An arm's first link swings on this bolt, between two ears of a cast collar. Heights run down from the top of the upper ear.

- Upper ear: 0 to 7.5 mm, bore 13, with a hexagonal pocket 14.4 across flats and 3 deep.
- Thrust washer, bore 10.5, outside 20: top face at 8.5. The bolt must press it down.
- Link: bushes of 10 mm bore, centred at 16 and 42.
- Lower ear: 47.5 to 57, bore 10 down to 52. There, in a pocket 16.3 wide that is open below, sit three disc springs, bore 8.2, which are 3.0 mm high together when set, then an M6 x 12 screw that pulls the bolt down.

The discs are set to 970 N and must be adjustable from below with one key; the bolt may not turn. The link brings 36 N·m of tipping. It goes in sideways before the bolt drops in from above. Dry rooms; 50,000 a year.

The bolt has to slide in both ears, so that the screw's pull reaches the link and is not lost in the casting. A 12.95 mm neck runs in the upper ear and its foot bears on the washer. It is 6.25 mm long, which leaves the head 0.75 mm above the pocket's floor. The 14 mm hexagon head only keeps the bolt from turning.

The 9.95 mm shank carries the bushes. The ears are about 44.5 mm apart, so 36 N·m loads each with some 810 N and bends the shank with about 90 MPa. I use 23MnB4 bolt steel, cold headed, then drilled, tapped and blackened.

The shank stops 0.5 mm short of the discs' seat, so they press on the ear. An 8 mm nose guides them. It ends 0.25 mm inside the set stack, so the screw can go that much further before it seats.

The part in CadQuery (millimetres):

```python
"""Shoulder bolt. An indented hexagon head, a neck that bears on the thrust washer, a shank, and a tapped nose.

The origin is at the neck's foot, 8.5 below the top of the upper ear, and Z points up.
PAD_FACE, DISC_SEAT and NECK_FOOT are heights above the collar's middle.
"""

from math import sqrt
import cadquery as cq

SHOULDER_L = 35
EDGE = 0.5
PIVOT_DISCS = (8.2, 16, 0.9, 1.25, 3, 0.25)  # 970 N at 0.75 of 1.05 travel
*_, height, count, squeeze = PIVOT_DISCS
PIVOT_STACK = count * (height - squeeze)
NOSE_D, END_TAP, END_DRILL = 8, 14, 18  # the nose guides the discs and is tapped M6
FLANGE_T = 1
WEAR = 0.5
COLLAR_H = 57
EAR_GAP = 42
EAR_PAD = 2
DISC_SUNK = 5
BOLT_D, NECK_D, BOLT_PLAY = 10, 13, 0.05
BOLT_AF, BOLT_HEAD_H, BOLT_PROUD, BOLT_DIMPLE = 14, 3, 0.75, 6  # its head lies in a pocket, which keeps it from turning
BOLT_RESERVE = 0.25  # the screw can go this much further, to 1260 N, before it seats on the nose
WASHERS = {5: (5.3, 10, 1), 6: (6.4, 12, 1.6), 10: (10.5, 20, 2)}  # ISO 7089: bore, outside, thickness
PAD_FACE, DISC_SEAT = EAR_PAD - EAR_GAP / 2, DISC_SUNK - COLLAR_H / 2
NECK_FOOT = PAD_FACE + SHOULDER_L + 2 * FLANGE_T + WASHERS[10][2]  # 1 under the upper ear, so the link slides in freely
NECK_L = COLLAR_H / 2 + BOLT_PROUD - BOLT_HEAD_H - NECK_FOOT
SHANK_L, BOLT_L = NECK_FOOT - DISC_SEAT - WEAR, NECK_FOOT - DISC_SEAT + PIVOT_STACK - BOLT_RESERVE

corner, top = BOLT_AF / sqrt(3), NECK_L + BOLT_HEAD_H

# the chamfered blank is 1 larger than the corners, so only its cone trims the hexagon
blank = (
    cq.Workplane("XY", origin=(0, 0, NECK_L))
    .circle(corner + 1)
    .extrude(BOLT_HEAD_H)
    .faces(">Z")
    .chamfer(2)
)
dimple = cq.Workplane(
    obj=cq.Solid.makeCone(BOLT_DIMPLE / 2 - 1, BOLT_DIMPLE / 2, 1, pnt=cq.Vector(0, 0, top - 1))
)
head = (
    cq.Workplane("XY", origin=(0, 0, NECK_L))
    .polygon(6, 2 * corner)
    .extrude(BOLT_HEAD_H)
    .intersect(blank)
    .cut(dimple)
)

neck = cq.Workplane("XY").circle((NECK_D - BOLT_PLAY) / 2).extrude(NECK_L)
shank = (
    cq.Workplane("XY")
    .circle((BOLT_D - BOLT_PLAY) / 2)
    .extrude(-SHANK_L)
    .faces("<Z")
    .chamfer(EDGE)
)
nose = cq.Workplane("XY").circle(NOSE_D / 2).extrude(-BOLT_L)

bolt = (
    head.union(neck)
    .union(shank)
    .union(nose)
    .faces("<Z")
    .workplane(origin=(0, 0, -BOLT_L))
    .cboreHole(5, 6, END_TAP, END_DRILL)
)

result = bolt
```
